Frame of a prosthetic hand; 300 a year. Datum: wrist axis, x to the fingers, y to the thumb, z out of the palm (mm).

- Wrist: flat end at x = 1, pilot 13 x 1.5, four M3 screws at y ±10, z ±5.8, and a 10 mm cable sleeve.
- Four finger units, knuckles at z = -4 and x/y 83.5/30, 86/10.6, 85/-10, 81.5/-30, fanned 4.8, 2.6, -1.3 and -2.5°. Front feet: 15.2 wide, 13 to 18.5 behind the knuckle, top at z = 9.8. Rear feet: 47 behind, top at z = 8. Two M2 screws each, at ±5.6 and ±5.2. A 7 mm wide rod slides between them, up to z = 9.75. Its links, 5.4 wide, rise higher at the front feet. Behind each rear foot a gear wheel reaches z = 8.2; the index finger's must stay clear of the thumb's rubber bellows.
- Thumb shaft along x at y 19, z 15: M3 end below x = 6.5, 5 mm head up to x = 29.7. The thumb's bracket fills x 7.6 to 22 and enters 2.8 further forward.
- Thumb stop: 4 mm dowel at y 10, z 15, taking 580 N.
- Circuit board: four M2 standoffs, from z = 8 down, at x/y 28/9, 58/-19.1, 58/0 and 58/18.6.
- Palm shell: three M2 screws, on z = 11.8, at x/y 19/-8, 47/-18.4 and 47/18.4. Back cover: two M2 screws, from z = -13 up, at x 4.2, y ±5.
- Load: 295 N along x, at z = 42.
- Sweat and splashes.

The four finger units, the thumb's shaft and the wrist all locate on the chassis, so it's one piece, milled from 7075-T6 and anodised.

It's an L: a 5.5 mm rear wall against the wrist, and a 3.8 mm plate from z = 8 to 11.8 over the finger units. Pockets 1.8 mm deep seat the front feet and guide the sliding rods, so each finger's direction is cut with its seat. Countersunk holes take the finger units' M2 screws from the palm's side.

Two ribs, 2.4 mm thick, stiffen the corner behind the plate. The weakest section lies just ahead of them, where the plate alone is about 31 mm wide: 295 N x 32 mm / 75 mm³ = 126 MPa, about a quarter of the alloy's yield.

The thumb's shaft threads into the rear wall, and its head runs in a 4.9 mm lug. The lug starts at x = 24.8, which leaves the bracket its 2.8 mm to slip in. The dowel is pressed into a boss of the wall.

The part in CadQuery (millimetres):

```python
"""Chassis."""

import math
import cadquery as cq

PRESS = 0.02  # a pin's or shaft's press hole is reamed so much under size
M2_CLEAR, M2_SINK = 2.2, 4.5
CABLE_BORE = 10
NECK_TOP = 1
PILOT_D = 13
PILOT_H = 1.5
ROTOR_SCREWS = [(x, y) for x in (-10, 10) for y in (-5.8, 5.8)]
CHASSIS_FACE, CHASSIS_TOP, GROOVE_FLOOR = 8, 11.8, 9.8  # chassis
WALL_X, WALL_BACK, WALL_HALF, CHASSIS_RIB, CHASSIS_RIB_T, CHASSIS_WAIST, CHASSIS_CORNER = 6.5, -13, 14.5, 1, 2.4, 7.5, 3.1
SHELL_SCREWS = [(19, -8), (47, -18.4), (47, 18.4)]
COVER_SCREWS = [(4.2, -5), (4.2, 5)]
STANDOFFS = [(28, 9), (58, -19.1), (58, 0), (58, 18.6)]
FINGERS = {"index": (83.5, 30, 4.8, 38, 49.5), "middle": (86, 10.6, 2.6, 44, 49.5), "ring": (85, -10, -1.3, 38, 49.5), "little": (81.5, -30, -2.5, 35.5, 38.5)}
ROD_W = 7
ROD_PLAY = 0.05
WALL_FRONT = -13
WALL_REAR = -18.5
LEG_HALF = 7.6
LEG_SCREW = (-15.75, 5.6)
HOLDER_X = -45
HOLDER_T = 4
HOLDER_SCREW_Y = 5.2
GEAR_W = 2.5
GEAR_GAP = 0.4
SCREW_TAIL, WHEEL_ROOM = HOLDER_T + GEAR_GAP + GEAR_W + 0.2, 4.6
SWING_AT = (19, 15)
SWING_HEAD = 5
SWING_THREAD = 3
SWING_X = (7.6, 22)
LUG_R = 4
LUG_T = 4.9
SWING_DRAW = 2.8
SWING_STOP_R = 9
SWING_STOP_TURN = 180
STOP_PIN = (4, 10)
STOP_BOSS = 3.6
KNUCKLES = {name: cq.Location((x, y, 0), (0, 0, 1), fan) for name, (x, y, fan, _, _) in FINGERS.items()}


def outline(points, radius=0):
    """A polygon; a third number in a point rounds that corner, and radius rounds the others."""
    corners = [(p[0], p[1]) for p in points]
    sketch = cq.Sketch().polygon(corners + corners[:1])
    for corner, p in zip(corners, points):
        if r := p[2] if len(p) > 2 else radius:
            sketch = sketch.vertices(cq.selectors.NearestToPointSelector((*corner, 0))).fillet(r).reset()
    return sketch


def span(x0, x1, y0, y1, radius=0):
    return outline([(x0, y0), (x1, y0), (x1, y1), (x0, y1)], radius)


def polar(radius, turn):
    return radius * math.cos(math.radians(turn)), radius * math.sin(math.radians(turn))


def slab(plane, sketch, low, high):
    """Extrudes a sketch drawn in plane from low to high along its normal."""
    return cq.Workplane(plane).workplane(offset=low).placeSketch(sketch).extrude(high - low)


def bores(plane, start, points, d, depth):
    """Flat-ended holes at points of a plane, from start along its normal."""
    return cq.Workplane(plane).workplane(offset=start).pushPoints(points).circle(d / 2).extrude(depth)


def tapped(d, pitch, depth, drilled):
    """A blind thread from the origin along z, with the tap drill's hole and point."""
    core = (d - pitch) / 2
    return spun([(0, 0), (d / 2, 0), (d / 2, depth), (core, depth), (core, drilled), (0, drilled + 0.6 * core)])


def countersunk(depth):
    """A clearance hole for an M2 countersunk screw, from the origin down along z."""
    return spun([(0, 2), (M2_SINK / 2, 2), (M2_SINK / 2, 0), (M2_CLEAR / 2, -(M2_SINK - M2_CLEAR) / 2), (M2_CLEAR / 2, -depth), (0, -depth)])


def spun(profile):
    """A body of revolution about z from points (radius, z)."""
    return cq.Workplane("XZ").polyline(profile).close().revolve(360, (0, 0, 0), (0, 1, 0))


def in_palm(finger, x, y):
    """A point of a finger's frame, seen on the palm."""
    p = (KNUCKLES[finger] * cq.Location((x, y, 0))).toTuple()[0]
    return p[0], p[1]


KNUCKLE_SCREWS, HOLDER_SCREWS = ([in_palm(f, x, s * y) for f in FINGERS for s in (1, -1)] for x, y in (LEG_SCREW, (HOLDER_X - HOLDER_T / 2, HOLDER_SCREW_Y)))
SWING_STOP = tuple(a + b for a, b in zip(SWING_AT, polar(SWING_STOP_R, SWING_STOP_TURN)))
LUG_X = (SWING_X[1] + SWING_DRAW, SWING_X[1] + SWING_DRAW + LUG_T)


def chassis_plan():
    rear, guard, side = HOLDER_X - HOLDER_T - 1, HOLDER_X - SCREW_TAIL - 2.6, LEG_HALF + 0.6  # the guard keeps the bellows off the index finger's wheel
    front = [in_palm(f, WALL_FRONT - 0.3, y) for f in reversed(FINGERS) for y in (-side, side)]
    lug = SWING_AT[0] + LUG_R
    return outline([(NECK_TOP, -WALL_HALF), (WALL_X, -WALL_HALF), (22, -23, 10), (*in_palm("little", rear, -side), 2), *((*p, 1) for p in front),
                    (*in_palm("index", rear - 1, side), 2), (*in_palm("index", guard, WHEEL_ROOM), 2), (in_palm("index", guard, 0)[0], lug, CHASSIS_CORNER), (LUG_X[0], lug),
                    (LUG_X[0], CHASSIS_WAIST, CHASSIS_CORNER), (WALL_X, CHASSIS_WAIST, CHASSIS_CORNER), (WALL_X, WALL_HALF), (NECK_TOP, WALL_HALF)])


def rear_wall():
    (y, z), stop = SWING_AT, SWING_STOP[0] - STOP_BOSS
    return outline([(-WALL_HALF, WALL_BACK, 4), (WALL_HALF, WALL_BACK, 4), (WALL_HALF, 3, 4), (y + LUG_R, CHASSIS_TOP), (y + LUG_R, z + LUG_R, LUG_R - 0.1), (stop, z + LUG_R, STOP_BOSS),
                    (stop, CHASSIS_TOP), (-WALL_HALF, CHASSIS_TOP)])


y, z = SWING_AT
chassis = (
    slab("XY", chassis_plan(), CHASSIS_FACE, CHASSIS_TOP)
    .union(slab("YZ", rear_wall(), NECK_TOP, WALL_X))
    .union(slab("YZ", span(y - LUG_R, y + LUG_R, CHASSIS_TOP, z + LUG_R), *LUG_X))
)
ribs = slab("XY", span(WALL_X - 1, SWING_X[1], -WALL_HALF, WALL_HALF), CHASSIS_RIB, CHASSIS_FACE)
for sides in ((CHASSIS_RIB_T - WALL_HALF, CHASSIS_WAIST - CHASSIS_RIB_T), (CHASSIS_WAIST, 30)):
    ribs = ribs.cut(slab("XY", span(WALL_X, 40, *sides, CHASSIS_CORNER), CHASSIS_RIB, CHASSIS_FACE))
chassis = chassis.union(ribs)  # two ribs

for place in KNUCKLES.values():
    floor = cq.Plane(place)
    chassis = (
        chassis
        .cut(slab(floor, span(HOLDER_X - SCREW_TAIL - 1.6, 0, -ROD_W / 2 - ROD_PLAY, ROD_W / 2 + ROD_PLAY, 1.6), CHASSIS_FACE - 1, GROOVE_FLOOR))  # guides the nut rod
        .cut(slab(floor, span(HOLDER_X - SCREW_TAIL - 1.6, HOLDER_X - HOLDER_T + 0.6, -WHEEL_ROOM, WHEEL_ROOM, 1.6), CHASSIS_FACE - 1, GROOVE_FLOOR))  # clears the wheel
        .cut(slab(floor, span(WALL_REAR - 1.6, 0, -LEG_HALF - 0.05, LEG_HALF + 0.05, 1.6), CHASSIS_FACE - 1, GROOVE_FLOOR))  # seats the knuckle base
        .cut(slab(floor, span(WALL_REAR - 2.5, 0, -3.1, 3.1, 1.6), CHASSIS_FACE, CHASSIS_TOP))  # the links rise into it
    )

for x, y_ in KNUCKLE_SCREWS + HOLDER_SCREWS:
    chassis = chassis.cut(countersunk(CHASSIS_TOP - CHASSIS_FACE).translate((x, y_, CHASSIS_TOP)))
chassis = chassis.cut(bores("XY", CHASSIS_FACE, STANDOFFS + SHELL_SCREWS, 2, CHASSIS_TOP - CHASSIS_FACE))  # M2
for x, y_ in COVER_SCREWS:
    chassis = chassis.cut(tapped(2, 0.4, 4.8, 6).translate((x, y_, WALL_BACK)))

chassis = (
    chassis
    .cut(bores("YZ", NECK_TOP, [(0, 0)], CABLE_BORE, WALL_X + CHASSIS_CORNER - NECK_TOP))
    .cut(bores("YZ", NECK_TOP, [(0, 0)], PILOT_D, PILOT_H + 0.3))
    .cut(bores("YZ", NECK_TOP, ROTOR_SCREWS, 3, WALL_X + CHASSIS_CORNER - NECK_TOP))  # M3
    .cut(bores("YZ", NECK_TOP, [SWING_AT], SWING_THREAD, WALL_X - NECK_TOP))  # M3
    .cut(bores("YZ", LUG_X[0], [SWING_AT], SWING_HEAD, LUG_T))
    .cut(bores("YZ", NECK_TOP, [SWING_STOP], STOP_PIN[0] - PRESS, WALL_X - NECK_TOP))
)

result = chassis
```
